Two of these walls join the front panel, rear wall, cover and bottom plate of a rack unit that hangs from its front panel. One design should serve left and right. It fills 279 mm between panel and rear wall, and 79 mm between bottom plate and cover. Take the outer face, front end and mid-height as datum. M4 screws arrive through the panel and through the rear wall, 9 mm in from the outer face and 25 mm above and below the middle. Cover and bottom plate have holes for M3 screws 8.5 mm in, at 15.5, 139.5 and 263.5 mm from the front. All need threads here. A circuit board begins 25 mm in from the outer face, and a bracket on the bottom plate 17 mm in. The rear wall has ledges of its own against cover and bottom plate; they reach 13.5 mm forward between the two side walls and begin 15.5 mm in. Each wall carries half of a 7.4 N·m hanging moment, in dry room air. The yearly need is 200.

Four neighbours need threads on four edges, so the wall is a shallow tray: 1.5 mm aluminium 5052-H32, laser cut, with all four edges folded inward. The ledges for cover and bottom plate are 15 mm wide, which leaves 0.5 mm to the rear wall's ledges and 2 mm to the bracket. The end flanges are 16 mm, well short of the board, and stop 4 mm from the top and bottom edges, so they pass between the rear wall's ledges.

Sheet this thin holds no useful thread, so the holes are sized for clinch nuts: 4.2 mm for M3 and 5.4 mm for M4. Their edges lie more than two thicknesses from the bends, so folding doesn't distort them. The corners are notched 4 mm to let adjacent bends form separately.

At the front, 3.7 N·m over 50 mm puts 74 N on each screw. With 8.25 mm of lever on half the 71 mm flange, that is about 46 MPa. The hole pattern is symmetrical end to end and top to bottom, so one part fits both sides.

The part in CadQuery (millimetres):

```python
"""Side wall, lying on its outer face at z = 0.

The origin is at mid-length and mid-height: x runs along the wall, with its ends at -139.5 and 139.5, and y along its height.
"""

import cadquery as cq

M3_CLINCH = 4.2
M4_CLINCH = 5.4
SIDE_L = 279
WALL_H = 79
SHEET, LEDGE, END_FLANGE, NOTCH = 1.5, 15, 16, 4
LEDGE_INSET, FLANGE_INSET = 8.5, 9  # of the clinch nuts, from the outside of their wall
WALL_SCREW_PITCH = 50
LEDGE_PITCH = 124


def channel(plane, width, length, ledge=LEDGE, t=SHEET):
    """A web on z = 0 with a ledge folded up along each edge, at an inside radius of one thickness."""
    x = width / 2
    return (
        cq.Workplane(plane)
        .moveTo(-x, ledge)
        .lineTo(-x, 2 * t)
        .tangentArcPoint((-x + 2 * t, 0), relative=False)
        .lineTo(x - 2 * t, 0)
        .tangentArcPoint((x, 2 * t), relative=False)
        .lineTo(x, ledge)
        .lineTo(x - t, ledge)
        .lineTo(x - t, 2 * t)
        .tangentArcPoint((x - 2 * t, t), relative=False)
        .lineTo(-x + 2 * t, t)
        .tangentArcPoint((-x + t, 2 * t), relative=False)
        .lineTo(-x + t, ledge)
        .close()
        .extrude(length / 2, both=True)
    )


ledge_holes = (
    cq.Workplane("XZ")
    .center(0, LEDGE_INSET)
    .rarray(LEDGE_PITCH, 1, 3, 1)
    .circle(M3_CLINCH / 2)
    .extrude(WALL_H, both=True)
)
flange_holes = (
    cq.Workplane("YZ")
    .center(0, FLANGE_INSET)
    .rarray(WALL_SCREW_PITCH, 1, 2, 1)
    .circle(M4_CLINCH / 2)
    .extrude(SIDE_L, both=True)
)

result = (
    channel("YZ", WALL_H, SIDE_L - 2 * NOTCH)
    .union(channel("XZ", SIDE_L, WALL_H - 2 * NOTCH, END_FLANGE))  # flanges for panel and rear wall
    .cut(ledge_holes)
    .cut(flange_holes)
)
```
